A benchtop robot carries its electrics in the base, reached from below. Design the carrier for them. Datum: machine middle (x) and base front (y, to the back).
- Hangs under two slotted 30 mm members, middles at y 15 and 378, M5 slot nuts anywhere along them. Side walls are 626 apart; motors start at y 430.
- Units, 3.5 kg in all, each with two M3 ear holes 5 mm beyond its ends: supplies 215 x 115 and 129 x 97; four drives 104 x 76; 110 x 60; 96 x 70; 58 x 45; two strips 60 x 20; filter 50 x 40; earth bar 50 x 12; valve 60 x 18; ejector 46 x 16.
- Board 160 x 100 on six M3 standoffs.
- Mains conduit at x 303, in M4 clips reaching 13 mm.
- Two sensor leads come down at x ±154, y 269.
- Mains wiring short and apart from signals; metal earthed. 300 a year.

Everything must come off from below, so no fastener may need a nut on top. A flat sheet 3 mm thick gives six turns of M3 thread, enough for units that weigh 3.5 kg together. It is laser-cut from galvanised steel, then drilled and tapped; the zinc needs no paint, which would insulate the earth.

The sheet is 620 x 389 mm: 3 mm clear of each side wall, and just long enough to reach under both members. Four M5 screws at x ±200 hold it.

The two supplies lie in front with 108 mm between them. Filter, mains strip and earth bar stand in that gap, so 230 V stays there, apart from the conduit on three clips at x 290. The four drives form a row at the back, and the board sits between, near their plugs. Two 12 mm holes let the sensor leads through, with room for grommets.

The part in build123d (millimetres):

```python
"""Electrics plate. It hangs under the two front upper cross members."""

from build123d import *

UP = (0, 0, 1)
BOTH = (-1, 1)
CUT = Mode.SUBTRACT
PITCH = {3: 0.5, 4: 0.7, 5: 0.8, 8: 1.25}  # ISO coarse threads
TAP_DRILL = {3: 2.5, 4: 3.3, 5: 4.2, 8: 6.8}
CLEAR = {3: 3.4, 4: 4.5, 5: 5.5, 8: 9}
PLATE_T = 3
PROFILE = 30
HIGH_Y = (15, 378, 535)
FEEDER_WAY_D = 12
PLATE_W = 620
PLATE_Y = (4, HIGH_Y[1] + PROFILE / 2)
PLATE_SCREWS, PLATE_WAYS = [(s * 200, y) for y in HIGH_Y[:2] for s in BOTH], [(s * 154, 269) for s in BOTH]
AISLE_X, MAINS_X = 10, -17  # the way of the signal cables between the drives; the middle of the 230 V units
DRIVE_X, DRIVE_Y = {"z": -228, "y1": AISLE_X - 80, "x": AISLE_X + 80, "y2": 228}, 314
UNITS = {  # size, and the middle of each copy; each has a screwed ear at both ends
    "Motor supply": ((215, 115, 30), [(-179, 126)]),
    "Logic supply": ((129, 97, 30), [(101, 117)]),
    "Stepper drive": ((104, 76, 34), [(x, DRIVE_Y) for x in DRIVE_X.values()]),
    "Driver power unit": ((110, 60, 36), [(-230, 228)]),
    "Safety relay": ((96, 70, 23), [(236, 130)]),
    "Contactor": ((58, 45, 45), [(-122, 211)]),
    "Distribution block": ((60, 20, 16), [(-122, 252)]),
    "Mains filter": ((50, 40, 28), [(MAINS_X, 118)]),
    "Terminal strip": ((60, 20, 16), [(MAINS_X, 80)]),
    "Plate earth bar": ((50, 12, 4), [(MAINS_X, 152)]),
    "Vacuum valve": ((60, 18, 28), [(135, 235)]),
    "Ejector": ((46, 16, 22), [(230, 235)]),
}
EAR = 5
PLATE_CLIPS = [(290, y) for y in (45, 200, HIGH_Y[1])]
BOARD_AT = (AISLE_X, 219)
BOARD_HOLES = [(a * 75, b * 45) for a in BOTH for b in BOTH] + [(0, s * 31) for s in BOTH]


def patch(u0, u1, v0, v1, r=0, mode=Mode.ADD):
    with Locations(((u0 + u1) / 2, (v0 + v1) / 2)):
        if r:
            RectangleRounded(abs(u1 - u0), abs(v1 - v0), r, mode=mode)
        else:
            Rectangle(abs(u1 - u0), abs(v1 - v0), mode=mode)


def facing(way, points):
    return [Plane(origin=p, z_dir=way).location for p in points]


def boss(way, points, d, length, mode=Mode.ADD):
    with Locations(*facing(way, points)):
        Cylinder(d / 2, length, align=(Align.CENTER, Align.CENTER, Align.MIN), mode=mode)


def drilled(way, points, d, depth):
    boss(way, points, d, depth, CUT)


def tapped(way, points, m, depth, blind=False):
    drilled(way, points, m, depth)
    if blind:
        drilled(way, points, TAP_DRILL[m], depth + 2 * PITCH[m])


def slab(x0, x1, y0, y1, z0, z1, r, mode=Mode.ADD):
    with BuildSketch(Plane.XY.offset(z0)) as outline:
        patch(x0, x1, y0, y1, r)
    extrude(outline.sketch, z1 - z0, mode=mode)


def ear_holes(name):
    size, middles = UNITS[name]
    return [(x + s * (size[0] / 2 + EAR), y) for x, y in middles for s in BOTH]


with BuildPart() as plate:
    slab(-PLATE_W / 2, PLATE_W / 2, *PLATE_Y, 0, PLATE_T, 4)
    drilled(UP, PLATE_SCREWS, CLEAR[5], PLATE_T)
    drilled(UP, PLATE_WAYS, FEEDER_WAY_D, PLATE_T)
    drilled(UP, [(BOARD_AT[0] + x, BOARD_AT[1] + y) for x, y in BOARD_HOLES], 4.2, PLATE_T)  # M3 self-clinching standoffs
    tapped(UP, [p for name in UNITS for p in ear_holes(name)], 3, PLATE_T)
    tapped(UP, PLATE_CLIPS, 4, PLATE_T)

result = plate.part
```
